The nose of a robot vacuum rests on one small swivelling roller. Design the roller. The fork is given; datum is the roller's axle, in the fork's middle plane.
- The axle is a fixed 3 mm steel pin, 10 mm above the floor.
- The fork's cheeks stand 18 mm apart at their roots and, with their draft, 18.3 mm at the axle.
- The swivel axis is 8 mm ahead. Behind the axle the fork is open over a width of about 14 mm, and the fork turns in a round well of 19 mm radius about the swivel axis.

The roller carries 9 N, and knocks when the nose comes off an 8 mm sill. It turns at up to 0.3 m/s of travel, swivels on the spot, and must not mark wooden floors. Dust and hair get in. We make 30,000 robots a year, with one roller each.

The axle's height fixes the diameter at 20 mm. That leaves 1 mm to the well's wall behind. The tread is 12 mm wide, so it passes through the fork's 14 mm opening.

The tread is crowned: 10 mm radius in the middle, 8.5 at the edges. It touches the floor on a narrow strip, so it pivots easily when the fork swivels and has no sharp edge to mark wood.

Nylon (PA6) is tough against knocks and runs on a steel pin without a bush. Even if only the middle third of the bore bears, the pressure is low: 9 ÷ (3 × 5.9) = 0.5 MPa. The hub is 17.6 mm long, which leaves about 0.35 mm to each cheek and keeps the roller upright. The bore is 3.2 mm in the middle and opens slightly towards both ends, as the mould's two core pins need draft.

A 2.2 mm web joins hub and rim in place of a solid body, so the roller sinks little as it cools. The mould parts at the crown. The roller runs on that line, so any flash there must be trimmed flush, or it could mark wood.

CAD program (FreeCAD, mm):

```python
"""Caster roller, drawn with its axle upright along Z; the fork's middle plane is z = 0."""

import math
import FreeCAD as App
import Part
from FreeCAD import Vector

DRAFT = 0.6
CASTER_D = 20
CASTER_PIN, CHEEK_X = (3, 30), 9


def tan(angle):
    return math.tan(math.radians(angle))


r, half, hub = CASTER_D / 2, 6, CHEEK_X - 0.2

# The pin hole narrows from both ends to its diameter at the middle plane
bore = (CASTER_PIN[0] + 0.2) / 2
root = bore + hub * tan(DRAFT)

side = [(r - 3.2, half), (r - 3.3, 1.1), (3.3, 1.1), (3.1, hub), (root, hub)]
points = [(r - 1.5, half), *side, (bore, 0), *[(x, -z) for x, z in side[::-1]], (r - 1.5, -half)]

tread = Part.Arc(Vector(r - 1.5, 0, -half), Vector(r, 0, 0), Vector(r - 1.5, 0, half)).toShape()
outline = Part.makePolygon([Vector(x, 0, z) for x, z in points])
profile = Part.Face(Part.Wire([tread] + outline.Edges))
roller = profile.revolve(Vector(0, 0, 0), Vector(0, 0, 1), 360)

result = roller
Part.show(result)
```
